A robot's castors are taller than the space under its bottom plate, so each must hang from a bracket above a notch in that plate. Datum: the castor's swivel axis and the plate's top face.

- Castor: top plate 60 × 60 mm, 2 mm thick, with four 6.2 mm holes on a 48 mm square. Its upper face must lie 38.24 mm above the datum.
- Turning, the wheel sweeps a radius of 49 mm.
- The notch is 102 mm wide and open to one side. The steel beside it is 4.76 mm thick and may be drilled and tapped.
- Neighbours leave 82 mm each way across the notch.
- A castor must be replaceable from below, with nothing held above its screws.
- Load: 560 N upward, when the robot tips over one corner.
- Wet floors, disinfectant.

The yearly need is 1,200.

This is a bridge over the notch, and a top hat bent from one strip makes it without welding. I laser-cut it from S235 and zinc plate it against wet floors.

The legs stand 104 mm apart inside, 3 mm clear of the swept wheel on each side. The inside height is 38.24 mm. The feet end 80 mm from the axis, within the 82 mm allowed, and each takes two M5 screws.

The castor's four holes are tapped M5 in the bracket itself, as no nut can be held above. That decides the sheet: 4.76 mm gives almost six turns of thread, while 3 mm would give fewer than four.

Strength follows easily. Taken as a simple beam, 560 × 104 / 4 = 14,560 N mm acts on a 64 mm wide strip less two holes, with a section modulus of 204 mm³: 71 MPa. The bends have an inside radius of one thickness.

The model, in build123d:

```python
"""Castor bracket."""

from build123d import *

def grid(along, across, centre=(0, 0)):
    return [(centre[0] + i * along / 2, centre[1] + j * across / 2) for i in (1, -1) for j in (1, -1)]


THICK = 4.76
CLEAR = {3: 3.4, 4: 4.5, 5: 5.5, 6: 6.6, 8: 9}
PLATE_Z = 27
FLOOR = PLATE_Z + THICK
CASTOR_H = 70
CASTOR_HOLES = 48
BRACKET_W = 64
BRACKET_SPAN = 104
BRACKET_L = 160
BRACKET_HOLES = grid(140, 40)


def bent(path, t, radii=None):
    """The section of a bent sheet: path is one face, and the metal lies to its left. The inside radius is one thickness, unless radii are given."""
    face = [Vector(p) for p in path]
    ways = [(b - a).normalized() for a, b in zip(face, face[1:])]
    lefts = [Vector(-w.Y, w.X) for w in ways]
    mitres = [lefts[0], *((a + b) / (1 + a.dot(b)) for a, b in zip(lefts, lefts[1:])), lefts[-1]]
    other = [p + m * t for p, m in zip(face, mitres)]
    with BuildSketch() as section:
        Polygon(*face, *other[::-1], align=None)
        for k, r in enumerate(radii or [t] * (len(path) - 2), 1):
            inner, outer = (other[k], face[k]) if ways[k - 1].cross(ways[k]).Z > 0 else (face[k], other[k])
            fillet(section.vertices().sort_by_distance(inner)[0], r)
            fillet(section.vertices().sort_by_distance(outer)[0], r + t)
    return section.sketch


def hat(span, height, foot, t):
    """A top-hat section: span and height inside, feet out to foot on each side."""
    return bent([(-foot, 0), (-span / 2, 0), (-span / 2, height), (span / 2, height), (span / 2, 0), (foot, 0)], t)


def circles(*sets):
    """Round holes from pairs of diameter and centres. A whole diameter of 3 to 6 is a tapped hole."""
    with BuildSketch() as holes:
        for d, centres in sets:
            with Locations(*[tuple(c)[:2] for c in centres]):
                Circle(d / 2)
    return holes.sketch


with BuildPart() as bracket:
    with BuildSketch(Plane.XZ):
        add(hat(BRACKET_SPAN, CASTOR_H - FLOOR, BRACKET_L / 2, THICK))
    extrude(amount=BRACKET_W / 2, both=True)
    extrude(circles((CLEAR[5], BRACKET_HOLES), (5, grid(CASTOR_HOLES, CASTOR_HOLES))), CASTOR_H, mode=Mode.SUBTRACT)

result = bracket.part
```
